The tilting head of an indoor robot turns on this part, which spans a folded stand.

- The stand's two legs carry flanged bushes. Their thrust faces are 136 mm apart, give or take the scatter of the folds.
- An 8 mm shoulder screw passes through each bush and must be held firmly, and in line with the other. Its thread is M6, 11 mm long.
- Shims 1.4 mm thick, or others picked to suit, fill the space at each end. About 0.1 mm of play should remain.
- The head is lowered on from above. It rests on this part with a flat sheet and is held by two M5 screws, 38 mm each side of the middle. It must not rock.
- When a guest leans on the head, one end carries up to 430 N.
- Dry indoor air.
- 1,000 a year.

Hexagon bar brings the flat seat with it: the head's sheet rests on an 11 mm wide face and cannot rock, and nothing has to be milled. I take 19 mm across flats. Strength does not ask for so much, since 430 N acting 33 mm from the M5 screw makes only about 27 MPa in the 524 mm³ that the screw's hole leaves of the section. The size gives plenty of metal round the threads.

The bar is sawn, then faced in the lathe to 133 mm. That leaves 1.5 mm at each end for a shim and the play. Both ends are drilled and tapped M6 on the bar's axis, which puts the shoulder screws in line.

Two M5 threads go right through, 38 mm each side of the middle. The end holes stop 3.5 mm short of them. Free-cutting steel suits four tapped holes, and blackening is enough in dry air.

The part in FreeCAD (millimetres):

```python
"""Pivot bar. It lies along z with its middle at the origin, and the head rests on its flat toward +y. Faced and tapped at both ends, it holds the two pivot screws in line."""

import math
import FreeCAD as App
import Part
from FreeCAD import Vector

PIVOT_IN_HEAD = (-70, -27.5)
BAR_SCREWS = [(x, PIVOT_IN_HEAD[0]) for x in (-38, 38)]
HEX_AF = 19
STAND_HALF = 70
PIVOT_SHIM = 1.4
TAP_DRILL = {3: 2.5, 4: 3.3, 5: 4.2, 6: 5, 8: 6.8}
THREAD_DEPTH, DRILL_DEPTH = 16, 21
Y, Z = Vector(0, 1, 0), Vector(0, 0, 1)


def tapped(point, way, d):
    """A blind tapped hole with its drill's point."""
    core = TAP_DRILL[d] / 2
    thread = Part.makeCylinder(d / 2, THREAD_DEPTH, point, way)
    drill = Part.makeCylinder(core, DRILL_DEPTH, point, way)
    tip = Part.makeCone(core, 0, 0.6 * core, point + way * DRILL_DEPTH, way)
    return thread.multiFuse([drill, tip]).removeSplitter()


def hexagon(af, length):
    radius = af / 2 / math.cos(math.radians(30))
    corners = [Vector(radius * math.cos(math.radians(60 * i)), radius * math.sin(math.radians(60 * i)), 0) for i in range(6)]
    return Part.Face(Part.makePolygon(corners + corners[:1])).extrude(Z * length)


BUSH_COLLAR = 2
BAR_HALF = STAND_HALF - BUSH_COLLAR - PIVOT_SHIM - 0.1

bar = hexagon(HEX_AF, 2 * BAR_HALF).translated(Vector(0, 0, -BAR_HALF))
for side in (-1, 1):
    bar = bar.cut(tapped(Vector(0, 0, side * BAR_HALF), Z * -side, 6))
for along, _ in BAR_SCREWS:
    bar = bar.cut(Part.makeCylinder(5 / 2, HEX_AF, Vector(0, -HEX_AF / 2, along), Y))

result = bar.removeSplitter()
Part.show(result)
```
